The top member of a heat sealer's press frame joins two 1.5 mm steel side plates, 159 mm apart inside, and holds the lead-screw motor, which pulls it upwards with 200 N while sealing. With the screw's axis as origin, y to the rear and heights from the underside, each side plate has clearance holes for M3 screws at y = 1 and 11 mm and 3.1 mm holes at y = −8 and 20 mm for 3 mm dowels pressed into this part, all 4 mm up; the motor stands on top with a 22 mm pilot, 2 mm high, and M3 threads at x and y = ±15.5 mm. Two guide rods with 8 mm spigots hang below at x = ±50 mm, the right one setting the crosshead's place and the left one following its own bush, and a sensor sits on a rear face at y = 26 mm, with M3 screws at x = 30.5 and 49.5 mm, 4 mm up; 1,500 a year, used indoors.

The load bends this part like a beam between the side plates. With 200 N in the middle, the moment is 100 × 79.5 = 7,950 N mm. At the motor's 22.4 mm hole, 52 − 22.4 = 29.6 mm of width is left, and 8 mm of thickness gives 7,950 / (29.6 × 8² / 6) = 25 MPa, low for 6061-T6.

The 8 mm also serve the edges: a 3 mm hole in the end faces keeps 2.5 mm of metal above and below. Two dowels at each end fix the height and carry the load in shear, so it does not hang on the friction of the screws.

A laser cuts the plate to shape, and the holes are drilled afterwards. The four dowel holes are then reamed for a press fit, as a loose dowel could slide inwards and let go of the side plate. The right rod's seat is reamed to 8 mm, because it locates the crosshead. The left hole is 8.4 mm, so that rod can settle where its bush puts it before it is tightened. Two fitted seats would force the rods out of line with any error in pitch.

The part in OpenSCAD (millimetres):

```openscad
// Bridge.

$fn = 96;

INSIDE = 79.5;
NEMA_HOLES = [for (x = [15.5, -15.5], y = [15.5, -15.5]) [x, y]];  // NEMA 17
FORK_PITCH = 19;
CROSSHEAD = [126, 52, 10];
ROD_X = 50;
BRIDGE_T = 8;
BRIDGE_SCREWS = [1, 11];
BRIDGE_TAP = 9;
DOWELS = [-8, 20];
SPIGOT_D = 8;
SPIGOT_HOLE = 8.4;
FORK_X = 40;
FORK_HOLE_DEPTH = 5.5;
FORK_HOLES = [for (s = [1, -1]) FORK_X + s * FORK_PITCH / 2];

t = BRIDGE_T;
depth = CROSSHEAD[1];
eps = 0.01;

// A hole down from the XY plane.
module hole(d, depth) {
    translate([0, 0, -depth]) cylinder(d = d, h = depth + eps);
}

module profile() {
    difference() {
        offset(r = 2) square([2 * INSIDE - 4, depth - 4], center = true);
        circle(d = 22.4);
        for (p = NEMA_HOLES) translate(p) circle(d = 3.4);
        translate([ROD_X, 0]) circle(d = SPIGOT_D);
        translate([-ROD_X, 0]) circle(d = SPIGOT_HOLE);  // the left rod takes its place from its bush
    }
}

module bridge() {
    difference() {
        linear_extrude(t) profile();
        for (x = FORK_HOLES)
            translate([x, depth / 2, t / 2]) rotate([-90, 0, 0]) hole(3, FORK_HOLE_DEPTH);
        for (s = [1, -1], y = concat(BRIDGE_SCREWS, DOWELS))
            translate([s * INSIDE, y, t / 2]) rotate([0, s * 90, 0]) hole(3, BRIDGE_TAP);
    }
}

bridge();
```
